The front of our robot's base needs a dark pane that hides a depth camera and an infrared range sensor but lets both see out.

Datum: base centre on the floor, front at -y, z up, in mm. The pane lies on the outside of a white cover whose front leans back 3.5 degrees, from 244 ahead of the centre at z 78 towards 225 at z 391, and curves gently in plan. The cover has an opening of 100 by 36 at z 266 for the camera, whose two 9 mm lenses sit at x ±9, and one of 40 by 36 at z 203 for the range sensor. A soft hood presses on the pane's back there.

Lamp windows begin at x ±78, a band round the cover's foot ends at z 97, and a lidar looks out through a slot from z 370 to 391, of which you may cover the lowest 2. The cover's face itself stops at z 359. Above it a separate, fixed part slopes in to the slot's lip, 219 ahead at z 370, and the cover must slide off forward without it. Expect knocks from luggage and daily wiping. Yearly need: 3,000.

The pane must look black and still pass infrared, and it must survive a suitcase. Tinted polycarbonate does both; acrylic would pass the light but crack sooner. Bare polycarbonate scratches under daily wiping, though, and the haze would spoil the camera's view. The outer face therefore gets a silicone hard coat, which passes infrared and, at about 0.01 mm, changes no size. It is sprayed on with the back masked, so that the glue meets bare polycarbonate. The cover's curve rules out flat sheet, so the pane is moulded in a polished tool.

It is 150 mm wide and runs from z 102 to 358, with 3 mm corners. That leaves 3 mm to each lamp window and 5 mm to the foot band, and covers both openings with a wide margin for bonding. The back follows the cover at 0.15 mm, the glue line, and the pane is 2.56 mm thick at the foot and 2.68 at the top.

Above z 359 there is no cover to bond to, so a pane that reached up to the lidar's slot, to z 372, would have its top 13 mm standing free. A suitcase corner that bears on 50 mm of the top edge would bring them to yield, at 60 MPa, with 60 x 50 x 2.68² / 6 / 13, or about 280 N. A loaded suitcase can knock harder than that, so the pane ends at z 358, where it still has glue and cover behind it.

The camera is the fussier of the two, so in front of it I thin the pane to 1.6 mm over 42 by 22 mm, enough for both lenses. The recess is 1 mm deep, in the outer face, and shallow enough to wipe. The range sensor looks through the full thickness, which also gives its hood an even face to press on.

The model, in build123d:

```python
"""Black panel."""

import functools
import math
from build123d import *

BOND = 0.15
SKIRT_FOOT = (240, 244, 244, 0.72)
SKIRT_HEAD = (225, 225, 225, 0.97)
SKIRT_Z0 = 78
SLOT_Z1 = 391
PANEL_X, PANEL_Z0, PANEL_Z1 = 75, 102, 358  # the cover that backs it stops at 359
CAMERA_Z = 266
CUT, KEEP = Mode.SUBTRACT, Mode.INTERSECT


def tan(degrees):
    return math.tan(math.radians(degrees))


def front(y):
    """The upright plane at y, seen from the front: it takes (x, z) and faces -y."""
    return Plane.XZ.offset(-y)


def both_sides(half):
    return half + [(-x, z) for x, z in half[::-1] if x]


def shape(points, radius=0, grow=0):
    """A polygon as a sketch, grown all round and with round corners."""
    corners = [Vector(p) for p in points]
    if sum(a.cross(b).Z for a, b in zip(corners, corners[1:] + corners[:1])) < 0:
        corners.reverse()
    normals = [(b - a).normalized().cross(Vector(0, 0, 1)) for a, b in zip(corners, corners[1:] + corners[:1])]
    with BuildSketch() as sketch:
        Polygon(*[p + (normals[k - 1] + normals[k]) * (grow / (1 + normals[k - 1].dot(normals[k]))) for k, p in enumerate(corners)], align=None)
        if radius:
            fillet(sketch.vertices(), radius)
    return sketch.sketch


def oblong(width, height, radius=0, *at):
    with BuildSketch() as sketch:
        with Locations(*(at or [(0, 0)])):
            RectangleRounded(width, height, radius) if radius else Rectangle(width, height)
    return sketch.sketch


def pad(plane, sketch, depth, mode=Mode.ADD, **more):
    """Extrudes a sketch from a plane, in the piece that is being built."""
    return extrude(plane * sketch, amount=depth, mode=mode, **more)


def prism(plane, sketch, depth, taper=0):
    face = (plane * sketch).face()
    return Solid.extrude_taper(face, face.normal_at() * depth, taper) if taper else Solid.extrude(face, face.normal_at() * depth)


def hoop(section, z, inset=0, slope=0, keel=0):
    """The smooth outline of a section at height z, set in by inset. The pane leaves slope and keel at 0."""
    half, ahead, behind, roundness = section

    def at(turn):
        s, c = math.sin(turn), math.cos(turn)
        r = roundness + (1 - roundness) * (s ** 10 + c ** 10) ** -0.1
        x = -half * r * s
        return Vector(x, behind * r * c + tan(keel) * max(0, 60 - abs(x)) ** 2 / 120 if c > 0 else ahead * r * c)

    turns = [(k + (0 if keel else 8)) * math.pi / 32 for k in range(64)]
    points = [at(t) + Vector(0, 0, inset).cross((at(t + 0.001) - at(t - 0.001)).normalized()) for t in turns]
    points = [Vector(p.X, p.Y, z + p.Y * tan(slope)) for p in points]
    return Wire([Edge.make_spline(points + points[:1] if keel else points, periodic=not keel, parameters=list(range(65)))])


def stack(*hoops):
    """A solid with straight flanks through hoops of (section, z, inset, slope, keel)."""
    return Solid.make_loft([hoop(*h) for h in hoops], ruled=True)


@functools.cache
def cone(inset=0, below=0):
    """The cover's whole body, grown by a negative inset; below carries it on past the lower rim."""
    return stack((SKIRT_FOOT, SKIRT_Z0 - below, inset - below / 20), (SKIRT_HEAD, SLOT_Z1 - inset, inset))


def panel_outline(grow=0):
    return shape(both_sides([(PANEL_X, PANEL_Z0), (PANEL_X, PANEL_Z1)]), 3, grow)


with BuildPart() as panel:
    add(cone(-2.7))  # the outer face gets a hard coat
    pad(front(-170), panel_outline(), 90, KEEP)
    add(cone(-BOND), mode=CUT)
    add(prism(front(-170), oblong(42, 22, 4, (0, CAMERA_Z)), 90) - cone(-1.7), mode=CUT)  # polished eye

result = panel.part
```
